Background: the large gear that turns a tube chuck's spindle. z runs along the spindle from the middle of its bearing housing, positive toward the jaws.

- Driven at 4:1 by a 22-tooth spur pinion, module 3, 20 degrees, at 165 mm centres; pinion teeth from z = -188 to -156.
- Spindle seat 94.98 mm in diameter, with a key 14 wide and 9 high, sunk 5.5 mm, from z = -181 to -141.
- A lock nut presses at z = -187. The force must reach the bearing's inner ring (100 x 124 mm) at z = -135.
- A fixed plate with a 126 mm bore lies between, from z = -155 to -135. Its four M8 socket screws at (±59.5, ±59.5) must be reachable with the gear in place, by a 6 mm key.
- Guard inside radius: 142 mm.
- 170 N m continuous, 510 N m peak, 75 rpm, both directions.
- 120 a year.

A 4:1 ratio on 22 teeth makes 88 teeth: 264 mm pitch diameter and 270 mm over the tips, 7 mm inside the guard. The teeth are hobbed in 42CrMo4 from a turned blank.

The toothed rim is 30 mm wide, from z = -187 to -157, so it runs within the pinion's width and 2 mm clear of the plate. At peak torque the tooth force is 510 / 0.132 = 3,860 N, about 100 MPa at the root. Each tooth is thinned by 0.02 mm for backlash.

A hub of 116 mm continues through the plate to z = -135. It clears the bore by 5 mm all round and bears on the inner ring alone, so the gear itself passes on the lock nut's force. The keyway is 3.8 mm deep and runs right through, which suits broaching.

Four 12 mm holes line up with the plate's screws and let the key through.

The part in build123d (millimetres):

```python
"""Ring gear."""

import math
from build123d import *

BASE_HALF = 135
CAP_BOLTS = [(x, y) for x in (-59.5, 59.5) for y in (-59.5, 59.5)]
GEAR_MODULE = 3
GEAR_TEETH = 88
GEAR_W = 30
GEAR_BORE = 95
GEAR_BACKLASH = 0.02
GEAR_BACK = -187
KEY_W = 14
SPINDLE_D = 120
UP = (0, 0, 1)
CUT = Mode.SUBTRACT


def block(x, y, z, mode=Mode.ADD):
    """A box; each size is a span, or a width about the origin."""
    spans = [s if isinstance(s, tuple) else (-s / 2, s / 2) for s in (x, y, z)]
    with Locations(tuple(sum(s) / 2 for s in spans)):
        Box(*(abs(b - a) for a, b in spans), mode=mode)


def boss(d, span, points=((0, 0),), plane=Plane.XY, mode=Mode.ADD):
    """Cylinders at points of a plane, over a span along its normal."""
    with Locations(*[plane.location * Pos(x, y, sum(span) / 2) for x, y in points]):
        Cylinder(d / 2, abs(span[1] - span[0]), mode=mode)


def holes(d, span, points=((0, 0),), plane=Plane.XY):
    boss(d, span, points, plane, CUT)


def gear_face(module, teeth, backlash, helix=0):
    """Involute teeth of 20 degrees, with a tooth on +x."""
    slant = math.cos(math.radians(helix))
    pitch = module * teeth / 2 / slant
    pressure = math.atan(math.tan(math.radians(20)) / slant)
    base, tip, root = pitch * math.cos(pressure), pitch + module, pitch - 1.25 * module
    start = max(base, root)

    def point(radius, tooth, side):
        roll = math.acos(base / max(radius, start))
        half = math.pi / 2 / teeth - backlash / 2 / pitch + math.tan(pressure) - pressure - math.tan(roll) + roll
        return Vector(radius, 0).rotate(Axis.Z, 360 * tooth / teeth + side * math.degrees(half))

    flank = [start + (tip - start) * (k / 4) ** 1.5 for k in range(5)]
    edges = []
    for k in range(teeth):
        edges += [Edge.make_spline([point(r, k, side) for r in flank]) for side in (-1, 1)]
        edges += [Edge.make_line(point(root, k, side), point(start, k, side)) for side in (-1, 1) if root < start]
        edges += [Edge.make_three_point_arc(*[point(tip, k, side) for side in (-1, 0, 1)]), Edge.make_line(point(root, k, 1), point(root, k + 1, -1))]
    face = Face(Wire(edges))
    return face if face.normal_at().Z > 0 else -face


def keyed_bore(d, width, depth, span):
    holes(d, span)
    block((0, d / 2 + depth), width, span, CUT)  # DIN 6885


def point(place, *local):
    return [round(v, 3) for v in (place * Pos(*local)).position]


teeth = Pos(0, 0, GEAR_BACK) * gear_face(GEAR_MODULE, GEAR_TEETH, GEAR_BACKLASH)
with BuildPart() as gear:
    extrude(teeth, GEAR_W, dir=UP)
    boss(SPINDLE_D - 4, (GEAR_BACK + GEAR_W, -BASE_HALF))
    keyed_bore(GEAR_BORE, KEY_W, 3.8, (GEAR_BACK, -BASE_HALF))
    holes(12, (GEAR_BACK, GEAR_BACK + GEAR_W), CAP_BOLTS)  # the key reaches the motor plate's screws through these

result = gear.part
```
